A motor's rear bearing must not slide forward out of its seat when the shaft is pulled with 74 N. Design the piece that holds it, 100,000 a year.

Datum: the bearing's front face, on the shaft's axis, forward positive. The outer ring is 26 mm across outside and 21.2 inside; only this ring may be touched. The seat's rim ends at -0.2. Three M2.5 screws come through from behind at a radius of 16.3 mm, at 60°, 180° and 300°, and their tips reach +2.5. Nobody can hold a nut in there.

The potted winding begins at +3.4. Three live terminals stand at 90°, with their nearest metal 19.6 mm from the axis; keep at least 2 mm away. The shaft is 13 mm thick here. Temperature is about 100 °C.

The screws arrive from the far side and no nut can be held, so the piece carries the threads itself. That calls for steel: S355, blanked from strip, drilled and tapped, then zinc plated.

It is 2.66 mm thick. That gives almost six turns of M2.5 thread, hides the screw tips by 0.16 mm and leaves 0.74 mm to the winding.

The outline is a hexagon, 34.4 mm across flats, with a screw at every second corner. This puts a flat toward the terminals, 17.2 mm from the axis, so they keep 2.4 mm. A round plate with the same metal round its screws would reach about 19.4 mm and nearly touch them. The corners are rounded to 3 mm.

The 22 mm bore lies outside the outer ring's 21.2 mm inner edge, so it presses on that ring alone. As the seat's rim stands 0.2 mm back, the screws clamp the bearing and not the rim.

The model, in build123d:

```python
"""Bearing retainer."""

import math
from build123d import *

BOSS_D = 6
RETAINER_SCREW_R = 16.3
RETAINER_ANGLES = (60, 180, 300)
RETAINER_AF, RETAINER_BORE, RETAINER_T = 34.4, 22, 2.66     # a hexagon, whose flat keeps 2.4 from the phase terminals


def polar(radius, degrees):
    return radius * math.cos(math.radians(degrees)), radius * math.sin(math.radians(degrees))


with BuildPart() as retainer:
    with BuildSketch() as plan:
        RegularPolygon(RETAINER_AF / 2, 6, major_radius=False)
        fillet(plan.vertices(), BOSS_D / 2)
        Circle(RETAINER_BORE / 2, mode=Mode.SUBTRACT)
        with Locations(*[polar(RETAINER_SCREW_R, a) for a in RETAINER_ANGLES]):
            Circle(2.5 / 2, mode=Mode.SUBTRACT)
    extrude(amount=RETAINER_T)

result = retainer.part
```
